A vibrating soil pipe lies at 23° across two level bars. Between each pipe clamp and its bar we need a block that rides on rubber; two in all.

Datum: the middle of the bar's top, x along the bar, y forward and uphill, z up. The bar is 30 wide. On it lies a 7 mm foot plate with two rubber mounts, 15 mm in diameter, at x ±21. Their tops are at z 22 and have M4 threads. The clamp ends in a 15 mm round boss with an M8 thread, whose end face is centred at y −36, z 15. Its axis leans 23° back from the vertical. The clamp's screw has to be tightened from below, past the bar.

The full pipe weighs 125 N, and all of that may come on one block, with 160 N of shaking at 67 Hz. If the rubber is overloaded, the block should land on the foot plate, not tear the mounts. Soil dust falls on it.

The awkward point is the clamp's screw: it sits behind the bar, on a slope. I give the block a nose that hangs out behind the bar, with its upper face at 23° to meet the boss squarely. The nose is 14 thick and 44 wide, and a 9 mm hole leaves the M8 screw free to enter from below.

The rubber hardly resists tilting, so clamp and pipe keep the block level, and the nose bends most at the screw, 36 mm behind the mounts. There 125 + 160 N give 10.3 N m, which is 9 MPa on the 35 x 14 mm that the hole leaves, about a fifth of PA12's strength. Sintering makes the slope, pockets and angled hole in one piece.

Over the bar the block is 64 wide. Two 19 mm pockets hide the rubber mounts with 2 mm of play all round, so they can shear freely. M4 screws hold their tops through a 3.5 mm web.

The underside hangs 3 mm above the foot plate. Overloaded, the block settles there.

The part in OpenSCAD (millimetres):

```openscad
// Clamp block. Rides on the rubber mounts and hides them; its sloping nose hangs out behind and takes the clamp's boss. Overloaded, it settles on the foot.

$fn = 96;
eps = 0.01;

CLEAR_4 = 4.5;  // clearance hole of each screw
CLEAR_8 = 9;
BAR = 30;
SLOPE = 23;
PIPE_LIFT = 98;
CLAMP_BACK = 27;
CLAMP_BOSS = 70;
FOOT_T = 7;
FOOT_NOSE = 14;
RUBBER_MOUNT = [15, 15];  // two in each foot
RUBBER_X = [-21, 21];
RUBBER_SEAT = 3.5;
RUBBER_GAP = 3;

seat = PIPE_LIFT - CLAMP_BOSS;
low = FOOT_T + RUBBER_GAP;
roof = FOOT_T + RUBBER_MOUNT[1];

function on_slope(along, up) =
    [along * cos(SLOPE) - up * sin(SLOPE), along * sin(SLOPE) + up * cos(SLOPE)];

heel = on_slope(12 - CLAMP_BACK, seat - FOOT_NOSE);

function flat(p) = [p[0], p[1]];
function unit(v) = v / norm(v);

// The arc that rounds the convex corner p between a and b, counterclockwise.
function rounded(a, p, b, r) =
    let (
        u = unit(a - p),
        v = unit(b - p),
        half = acos(u * v) / 2,
        centre = p + unit(u + v) * r / sin(half),
        from = p + u * r / tan(half) - centre,
        start = atan2(from[1], from[0]),
        sweep = 180 - 2 * half,
        steps = ceil($fn * sweep / 360)
    )
    [for (i = [0 : steps]) centre + r * [cos(start + sweep * i / steps), sin(start + sweep * i / steps)]];

// A flat face through [u, v]; a third number is that corner's radius.
module outline(points) {
    n = len(points);
    polygon([
        for (i = [0 : n - 1])
            each len(points[i]) > 2
                ? rounded(flat(points[(i + n - 1) % n]), flat(points[i]), flat(points[(i + 1) % n]), points[i][2])
                : [points[i]]
    ]);
}

module body() {
    rotate([90, 0, 90])
        linear_extrude(2 * (RUBBER_X[1] + 11), center = true)
            outline([
                heel,
                [heel[0], low],
                [BAR / 2, low],
                concat(on_slope(28, seat), 5),
                concat(on_slope(-CLAMP_BACK - 13, seat), 3),
                concat(on_slope(-CLAMP_BACK - 13, seat - FOOT_NOSE), 3)
            ]);
}

module mount_hole() {
    cylinder(d = RUBBER_MOUNT[0] + 4, h = roof);
    translate([0, 0, roof - eps])
        cylinder(d = CLEAR_4, h = RUBBER_SEAT + 2 * eps);
    translate([0, 0, roof + RUBBER_SEAT])
        cylinder(d = 8.5, h = seat);
}

difference() {
    body();

    for (x = [-40, 22])
        translate([x, -60, -10])
            cube([18, 60 - BAR / 2, 50]);

    for (x = RUBBER_X)
        translate([x, 0, 0])
            mount_hole();

    rotate([SLOPE, 0, 0])
        translate([0, -CLAMP_BACK, seat - FOOT_NOSE - eps])
            cylinder(d = CLEAR_8, h = FOOT_NOSE + 2 * eps);
}
```
